Two cooling hoses enter a racing boat through its transom. Each needs a fitting that lets it through unbroken and keeps the water out.

- Silicone hose, 7 mm outside and 4 inside; it must not chafe or be pinched shut.
- Transom 6.05 mm thick, with a 10.2 mm hole for each hose.
- The holes are 19 mm apart. On the other side of one, 17.5 mm away, is a fitting with a 15 mm flange outside and a nut 16.2 mm across corners inside.
- The joint with the transom must be watertight, and the fitting removable.
- Outside: spray at speed, sun and salt. Inside: bilge water.
- Yearly quantity 600.

The hose itself can be the seal if the fitting grips it lightly. The bore is 6.3 mm, which squeezes the 7 mm hose by a tenth: enough to close the gap, while the waterway stays open. The outer mouth is chamfered so that the hose is not cut where it bends. The inner mouth has the same 0.6 mm chamfer, because on a square edge the squeezed hose can chafe as it swells back to 7 mm. The chamfer opens the mouth to 7.5 mm and leaves 0.75 mm of flat on the neck's end.

The body is round, so it is turned, from 6061-T6, and anodised. It has a 13 mm flange, 2 mm high and bevelled, which covers a flat seal round the hole and stays well clear of its neighbours.

A 10 mm neck carries an M10 × 0.75 thread for a thin panel nut. Transom, squeezed seal and nut take 6.05 + 0.8 + 2 = 8.85 mm, so the nut is fully engaged. The fine pitch leaves 1.3 mm of wall at the thread relief under the flange. The relief lets the thread finish cleanly.

CAD program (build123d, mm):

```python
"""Hose gland."""

from build123d import *

RELIEF = (1.1, 1.5)
HOSE_D = 7
GLAND_D = 10
GLAND_FLANGE = (13, 2)
GLAND_L = 10
GLAND_BORE = 6.3


def outline(points, radius=0, plane=Plane.XY):
    """A sketch through the points, its corners rounded."""
    with BuildSketch(plane) as sketch:
        with BuildLine():
            Polyline(*points, close=True)
        make_face()
        if radius:
            fillet(sketch.vertices(), radius)
    return sketch.sketch


def half_section(*points):
    """The sketch of a turned piece through (diameter, z) points."""
    return outline([(d / 2, z) for d, z in points], plane=Plane.XZ)


def through_hull(inside, d, length):
    """Points of a fitting's threaded neck and its relief, from its inner end out to the skin."""
    return [(inside, -length), (d - 1, -length), (d, 0.5 - length), (d, -RELIEF[1]), (d - RELIEF[0], -RELIEF[1]), (d - RELIEF[0], 0)]


with BuildPart() as gland:  # both mouths are chamfered, to spare the hose
    revolve(half_section(*through_hull(GLAND_BORE + 1.2, GLAND_D, GLAND_L), (GLAND_FLANGE[0], 0), (GLAND_FLANGE[0], 0.6), (HOSE_D + 2, GLAND_FLANGE[1]), (GLAND_BORE + 1.2, GLAND_FLANGE[1]), (GLAND_BORE, GLAND_FLANGE[1] - 0.6), (GLAND_BORE, 0.6 - GLAND_L)), Axis.Z)

result = gland.part
```
